The body of our tapping head turns with the machine at up to 2,000 rpm. It covers the works and, in reverse, carries 10.5 N m from the mount to the ring gear. From its open mouth it holds:

- circlip DIN 472, 47 x 1.75, rear face at 2.9 mm;
- cover washer, then a nylon bearing, 47.07 mm across, to 10.1;
- bronze washer at 11.5 to 12, its tab 1.7 mm wide and reaching a 24.3 mm radius;
- steel ring gear, 47.07 mm, 12 to 28, with a 2 x 2 x 8 key at its rear end, in line with the tab; it pushes rearward with up to 100 N;
- spacer, 35.96 mm, ending at 31.5, with two M2.5 x 10 screws on a 15 mm radius through its 4.8 mm;
- steel mount, 25.07 mm, 31.5 to 40.5, with a round groove at 36.

Diameter up to 60 mm. The head may weigh 900 g, and everything else weighs 664 g. It warms in use and meets chips and cutting oil. 1,500 a year.

Weight settles the material. The body has 31.8 cm³, which is 86 g in aluminium. In steel it would be 250 g and the head 914 g, over the limit. I turn it from 6061-T6 bar and anodise it black.

Ring gear and mount are shrunk in, each 0.07 mm tight. I estimate 50 N m of grip against 10.5; to be tested. At 50 K warmer the ring's seat loses about 47 × 0.000011 × 50 = 0.026 mm of that, so a key backs it up.

The keyway runs in from the mouth, takes the washer's tab too, and ends in a round relief where the tool runs out.

At 53 mm across, the wall is 3 mm, with 1.9 mm outside the keyway and 1.75 mm at the circlip groove. A shoulder at 28 mm takes the ring gear's thrust.

The rear end is 9 mm thick. That gives the spacer's screws 5.2 mm of thread, and room for a radial M3 set screw that enters the mount's groove and stops it sliding.

The model, in CadQuery:

```python
"""Housing."""

import math
import cadquery as cq

BREAK = 0.3  # broken edges
RING_W = 16
KEY_B = 2
KEY_PLAY = 0.1
NEUTRAL = 1.5
DRIVE_PIN_D = 3.5
REVERSE_L = 6
Z_CLIP = 1.15
Z_RING = 12
Z_REVERSE = 20.5
Z_THRUST = Z_REVERSE + REVERSE_L
Z_MOUNT = Z_THRUST + DRIVE_PIN_D + NEUTRAL
BODY_D, BODY_L, BORE_D, SPACER_D, SKIRT_D = 53, 40.5, 47, 36, 25
CLIP_T = 1.75
CLIP_SLOT = 1.85
CLIP_D = 49.5
LOCK_Z = 36
LOCK_D = 3
BOLTS = 2
BOLT_R = 15
BOLT_D = 2.5
BOLT_ANGLE = 90
BOLT_DEPTH = 7.4
HOUSING_OUT = [(BODY_D / 2 - BREAK, 0), (BODY_D / 2, BREAK),
               (BODY_D / 2, BODY_L - 1), (BODY_D / 2 - 1, BODY_L)]
HOUSING_IN = [(BORE_D / 2 + BREAK, 0), (BORE_D / 2, BREAK), (BORE_D / 2, Z_RING + RING_W),
              (SPACER_D / 2 + BREAK, Z_RING + RING_W), (SPACER_D / 2, Z_RING + RING_W + BREAK),
              (SPACER_D / 2, Z_MOUNT), (SKIRT_D / 2, Z_MOUNT),
              (SKIRT_D / 2, BODY_L - BREAK), (SKIRT_D / 2 + BREAK, BODY_L)]  # inside
CLIP_GROOVE = (CLIP_D, Z_CLIP + CLIP_T - CLIP_SLOT, Z_CLIP + CLIP_T)
KEYWAY_R = BORE_D / 2 + KEY_B / 2 + KEY_PLAY
KEYWAY_RELIEF = (CLIP_D, Z_RING + RING_W - 1.6, Z_RING + RING_W)  # the keyway's tool runs out here
DRILL_POINT = 118


def drilled(d, depth):
    """What a drill takes out above z = 0, with its point."""
    point = d / 2 / math.tan(math.radians(DRILL_POINT / 2))
    return (
        cq.Workplane("XZ")
        .polyline([(0, 0), (d / 2, 0), (d / 2, depth), (0, depth + point)])
        .close()
        .revolve(360, (0, 0, 0), (0, 1, 0))
    )


housing = (
    cq.Workplane("XZ")
    .polyline(HOUSING_OUT + HOUSING_IN[::-1])
    .close()
    .revolve(360, (0, 0, 0), (0, 1, 0))
)
for d, start, end in (CLIP_GROOVE, KEYWAY_RELIEF):
    housing = housing.cut(cq.Workplane("XY", origin=(0, 0, start)).circle(d / 2).extrude(end - start))

keyway = cq.Workplane("XY").box(KEYWAY_R, KEY_B, Z_RING + RING_W, centered=(False, True, False))
lock = cq.Workplane("YZ", origin=(0, 0, LOCK_Z)).circle(LOCK_D / 2).extrude(BODY_D)
housing = housing.cut(keyway).cut(lock)

tapped = drilled(BOLT_D, BOLT_DEPTH).translate((BOLT_R, 0, Z_MOUNT))
for i in range(BOLTS):
    housing = housing.cut(tapped.rotate((0, 0, 0), (0, 0, 1), BOLT_ANGLE + 360 * i / BOLTS))

result = housing
```
